Mount one steering servo on the spine of a small flying robot. Heights are from the underside of the servo's ears; x = 0 is the spine's centre line, y runs back.

The servo is 23 x 10 mm, centred on x = 0 and y = 0, and drops in from above. Its ears are 1.2 mm thick, with four holes at x = ±14, y = ±2.5 for 1.6 x 5 tapping screws. The spine is a 3 mm square carbon tube at y = 8.

Above, the head block's underside lies at z = 5.5. It has sockets for 2.4 mm pegs at x = ±5, y = 8, 4.2 mm deep. Below, the next mount's top is at z = −25 and must set this bracket's height. A whip antenna, 2 mm in diameter, has to point straight back from here.

Stall torque is 0.2 N·m about the vertical. The servo's shaft is at x = 6, y = 0, and its horn pushes a pin 10 mm from the shaft. 200 a year.

Everything here is a locating face or a small hole, at low load and low volume, so the bracket is sintered in PA12 and used as printed.

A fork, open at the front, carries the ears on two arms. It is 3.8 mm deep, just what a 5 mm screw has left after the ear. The beam behind the servo is deepest at the spine, where the bending is greatest.

Glue on a 3 mm tube is a poor path for torque. Two pegs, 2.4 mm thick and 2.5 mm high, take it straight into the head block. At stall the horn pushes with 20 N, and the shaft stands 10 mm from the spine, so the torque about the spine is up to 0.2 + 0.2 = 0.4 N·m: over 10 mm, 40 N each. With half of the push itself, the worse peg takes at most 50 N, or 11 MPa in shear, under half of what PA12 bears. A 3 mm wall joins them to the beam.

A square sleeve clocks the bracket on the spine, and a thin tongue runs down the spine's back to z = −25, so the bracket stands at its height while the glue sets. A blind socket, 3.5 mm deep, holds the antenna behind the servo.

The part in FreeCAD (millimetres):

```python
"""Pitch servo bracket."""

import FreeCAD as App
import Part
from FreeCAD import Vector

PIVOT_X = 6  # the servo's shaft
FRAME_Z = 225
SPINE = 3
SPINE_Y = 8
SLEEVE, SLEEVE_BORE = 5.4, 3.2  # every mount has this square sleeve, and stands on the mount below it
GLUE_PORT, GLUE_GAP = 1.2, 0.1
PEG_X = 5
PEG_D = 2.4
PEG_H = 2.5
LEAD_IN = 0.3
SMALL_LEAD = 0.2
WALL = 1.2
SERVO_PLAY = 0.4
SKIN = 0.8
KNUCKLE_Z = -20.8
HEAD_SLEEVE = 7
PIVOT_PLAY = 0.2
PITCH_SERVO = dict(length=23, thick=10, high=14.5, shaft=5.5, holes=28, rows=(-2.5, 2.5), ear=2.5, seams=(3.5, 13.3))
PITCH_SERVO_Z = 194
EAR_END = 2
BRACKET_T = 3.8
BEAM_X = 8
BEAM_END = 2.4
TAPPING_PILOT = 1.25
CARRIER_Z = (162.5, 106)
CARRIER_H = 4
ANTENNA_D = 2
ANTENNA_X = 6
ANTENNA_SEAT = 3.5
UP, DOWN = Vector(0, 0, 1), Vector(0, 0, -1)
BACK, FORWARD = Vector(0, 1, 0), Vector(0, -1, 0)

HEAD_Z = FRAME_Z + KNUCKLE_Z - PIVOT_PLAY
MOUNT_BACK = SPINE_Y + SLEEVE / 2
PITCH_BRACKET_Z = PITCH_SERVO_Z - PITCH_SERVO["ear"]
ANTENNA_AT = Vector(ANTENNA_X, MOUNT_BACK, -BRACKET_T - WALL)


def post(d, z0, z1, at=(0, 0)):
    return Part.makeCylinder(d / 2, z1 - z0, Vector(*at, z0))


def block(size, at=(0, 0, 0)):
    """A box that stands centred on a point."""
    return Part.makeBox(*size, Vector(at[0] - size[0] / 2, at[1] - size[1] / 2, at[2]))


def round_uprights(shape, radius):
    """Fillets all upright edges of a prism."""
    half = shape.BoundBox.ZLength / 2
    return shape.makeFillet(radius, [e for e in shape.Edges if e.BoundBox.ZLength > half])


def bore(d, z0, z1, at=(0, 0), lead=LEAD_IN):
    """An upright hole with a lead-in at both mouths."""
    return post(d, z0, z1, at).multiFuse([
        Part.makeCone(d / 2 + lead, d / 2, lead, Vector(*at, z0), UP),
        Part.makeCone(d / 2 + lead, d / 2, lead, Vector(*at, z1), DOWN),
    ])


def seat(d, depth, place, direction, lead=SMALL_LEAD):
    """A blind hole with a lead-in, whose floor is the stop for what goes in."""
    hole = Part.makeCylinder(d / 2, depth, place, direction)
    return hole.fuse(Part.makeCone(d / 2 + lead, d / 2, lead, place, direction))


def sleeve(z0, z1, y=0):
    return round_uprights(block((SLEEVE, SLEEVE, z1 - z0), (0, y, z0)), 1)


def spine_hole(z0, z1, y=0):
    """The square bore that clocks a mount on the spine, with a lead-in at both mouths."""
    mouth = SLEEVE_BORE + 2 * LEAD_IN
    steps = [(z0, mouth), (z0 + LEAD_IN, SLEEVE_BORE), (z1 - LEAD_IN, SLEEVE_BORE), (z1, mouth)]
    sections = []
    for z, side in steps:
        h = side / 2
        corners = [(-h, y - h), (h, y - h), (h, y + h), (-h, y + h), (-h, y - h)]
        sections.append(Part.makePolygon([Vector(px, py, z) for px, py in corners]))
    return Part.makeLoft(sections, True, True)


def glue_port(z, y=0):
    """Lets the glue into a sleeve from behind, once all mounts stand dry on the spine."""
    return Part.makeCylinder(GLUE_PORT / 2, SLEEVE, Vector(0, y, z), BACK)


def tongue(z0, z1, y=0):
    # A strip down the spine's back that keeps the distance to the next mount
    return block((SPINE, (SLEEVE - SLEEVE_BORE) / 2, z1 - z0), (0, y + (SLEEVE + SLEEVE_BORE) / 4, z0))


def bar(a, b, width, z0, z1):
    """An upright rib with round ends from a to b."""
    a, b = Vector(*a, z0), Vector(*b, z0)
    along = (b - a).normalize() * (width / 2)
    side = Vector(-along.y, along.x, 0)
    outline = Part.Wire([
        Part.Arc(a + side, a - along, a - side).toShape(),
        Part.LineSegment(a - side, b - side).toShape(),
        Part.Arc(b - side, b + along, b + side).toShape(),
        Part.LineSegment(b + side, a + side).toShape(),
    ])
    return Part.Face(outline).extrude(Vector(0, 0, z1 - z0))


def servo_middle(servo):
    return servo["shaft"] - servo["length"] / 2


def servo_holes(servo):
    return [(servo_middle(servo) + hand * servo["holes"] / 2, y) for hand in (-1, 1) for y in servo["rows"]]


def servo_bracket(body, servo, shaft_x, front, low, high):
    """A fork under the servo's ears, on a sleeve between those levels; origin on the centre line, level with its top."""
    middle, half, shoulder = shaft_x + servo_middle(servo), servo["holes"] / 2 + EAR_END, (servo["thick"] + SERVO_PLAY) / 2
    points = [(middle - half, -front), (middle + half, -front), (middle + half, shoulder + BEAM_END), (BEAM_X, MOUNT_BACK), (-BEAM_X, MOUNT_BACK), (middle - half, shoulder + BEAM_END)]
    outline = Part.makePolygon([Vector(x, y, -BRACKET_T) for x, y in points + points[:1]])
    fork = round_uprights(Part.Face(outline).extrude(Vector(0, 0, BRACKET_T)), WALL)
    opening = block((servo["length"] + SERVO_PLAY, 2 * servo["thick"], BRACKET_T + 2), (middle, shoulder - servo["thick"], -BRACKET_T - 1))
    fork = fork.cut(round_uprights(opening, SKIN))
    body = body.multiFuse([fork, sleeve(low, high, SPINE_Y)]).removeSplitter()
    body = body.cut(spine_hole(low, high, SPINE_Y))
    body = body.cut(glue_port((low + high) / 2, SPINE_Y))
    for x, y in servo_holes(servo):
        body = body.cut(bore(TAPPING_PILOT, -BRACKET_T, 0, (shaft_x + x, y), lead=SMALL_LEAD))
    return body


top = HEAD_Z - HEAD_SLEEVE - PITCH_BRACKET_Z
bracket = bar((-PEG_X, SPINE_Y), (PEG_X, SPINE_Y), SPINE, 0, top)
for hand in (-1, 1):
    peg = post(PEG_D, top, top + PEG_H, (hand * PEG_X, SPINE_Y))
    peg = peg.makeChamfer(LEAD_IN, [e for e in peg.Edges if e.CenterOfMass.z > top + PEG_H - 0.01])
    bracket = bracket.fuse(peg)
bracket = servo_bracket(bracket, PITCH_SERVO, PIVOT_X, PITCH_SERVO["rows"][-1] + EAR_END, -BRACKET_T, top)
bracket = bracket.fuse(tongue(CARRIER_Z[0] + CARRIER_H - PITCH_BRACKET_Z, LEAD_IN - BRACKET_T, SPINE_Y))
bracket = bracket.fuse(Part.makeCylinder(ANTENNA_D, ANTENNA_SEAT + SKIN, ANTENNA_AT, FORWARD)).removeSplitter()
bracket = bracket.cut(seat(ANTENNA_D + GLUE_GAP, ANTENNA_SEAT, ANTENNA_AT, FORWARD))

result = bracket.removeSplitter()
Part.show(result)
```
